This post carries the flange of a standard servo at its shaft end, above a 6 mm plate in a walking robot's leg or hip. Eight per robot: 80 a year.

Datum: the servo's shaft axis and the plate's face.
- The plate has a slot for a tab 14 × 6 mm, centred 14 mm from the shaft.
- The flange's underside is 26.6 mm above the servo's bottom. The bottom must stay just clear of the plate, so that the flange alone seats.
- Two M2.5 screws come down through the flange, 10 mm apart, above the slot's centre.
- The servo's body ends 10.3 mm from the shaft. A lead grommet stands out 3 mm more, 6.5 mm wide, up to 6 mm above the plate. The lead and a plug 7.8 mm wide must get out past the post.

The strongest servo stalls at 2.35 N m. Over its 48 mm screw spacing, that pushes the post's top sideways with 49 N.

The grommet reaches into the post's own space, so the post has to be a gate. It is 6 mm clear acrylic, cut by laser and drilled in a jig. At 6 mm it fills the slot and stays 0.7 mm off the servo's body.

It stands 27 mm high, which lifts the servo's bottom 0.4 mm off the plate, and is 20 mm wide. An arch 8 mm wide and 17 mm high passes grommet, lead and plug. The 14 mm tab below closes the arch's foot and is cemented into the slot.

Beside the arch two legs of 6 × 6 mm remain. The tab holds only the inner 3 mm of each, so the outer 3 mm must be cemented to the plate's face as well; only then does the whole foot carry. Under 49 N each bends with 24.5 × 8.5 / 36 = 5.8 MPa, and the tipping adds 1.8 MPa.

The screws need threads that acrylic can't give. Each 2.7 mm hole in the top edge leads through 3 mm of sheet into a window 5.2 mm wide, which holds an M2.5 nut from turning.

CAD program (build123d, mm):

```python
"""Servo post. Cemented in at the shaft's end of a servo.
The origin is the slot's centre on the plate's face, 14 mm from the shaft; x runs up from the plate."""

from build123d import *

THICK = 6
LEAD_IN = 0.5
M2_5_CLEAR = 2.7
BRIDGE, NUT_WINDOW = 3, (4.8, 5.2)     # acrylic over an M2.5 nut; its window, along and across the screw
FLANGE_ROW = 10
POST_H, POST_W = 27, 20
POST_TAB, ARCH_W, ARCH_H = 14, 8, 17


def span(x0, x1, y0, y1, mode=Mode.ADD):
    """A rectangle between two corners, in the open sketch."""
    with Locations(((x0 + x1) / 2, (y0 + y1) / 2)):
        Rectangle(abs(x1 - x0), abs(y1 - y0), mode=mode)


def tab(x, y, heading, width, length):
    """A tab that stands out from (x, y), with a lead-in at its tip."""
    w = width / 2
    with Locations(Location((x, y), heading)):
        Polygon((0, -w), (length - LEAD_IN, -w), (length, LEAD_IN - w), (length, w - LEAD_IN), (length - LEAD_IN, w), (0, w), align=None)


def arch(x, heading):
    """Way out for a servo's grommet, lead and plug; its sill lies at x"""
    with Locations(Location((x, 0), heading)):
        span(0, ARCH_H - ARCH_W / 2, -ARCH_W / 2, ARCH_W / 2, Mode.SUBTRACT)
        with Locations((ARCH_H - ARCH_W / 2, 0)):
            Circle(ARCH_W / 2, mode=Mode.SUBTRACT)


def nut_windows(mouths):
    """A window for the nut behind each screw's mouth in a plate's edge: (x, y, the way along x that the edge faces)."""
    length, width = NUT_WINDOW
    for x, y, way in mouths:
        seat, centre = x - way * BRIDGE, x - way * (BRIDGE + length - width / 2)
        span(seat, centre, y - width / 2, y + width / 2, Mode.SUBTRACT)
        with Locations(Location((centre, y), 90 * way)):
            Circle(width / 2, arc_size=180, align=None, mode=Mode.SUBTRACT)


def edge_holes(mouths):
    """From a plate's edge through to the nut windows."""
    with Locations(*[Plane((x, y, 0), z_dir=(way, 0, 0)) for x, y, way in mouths]):
        Hole(M2_5_CLEAR / 2, BRIDGE)


POST_MOUTHS = [(POST_H, side * FLANGE_ROW / 2, 1) for side in (-1, 1)]

with BuildPart() as post:
    with BuildSketch():
        span(0, POST_H, -POST_W / 2, POST_W / 2)
        tab(0, 0, 180, POST_TAB, THICK)
        arch(0, 0)
        nut_windows(POST_MOUTHS)
    extrude(amount=THICK / 2, both=True)
    edge_holes(POST_MOUTHS)

result = post.part
```
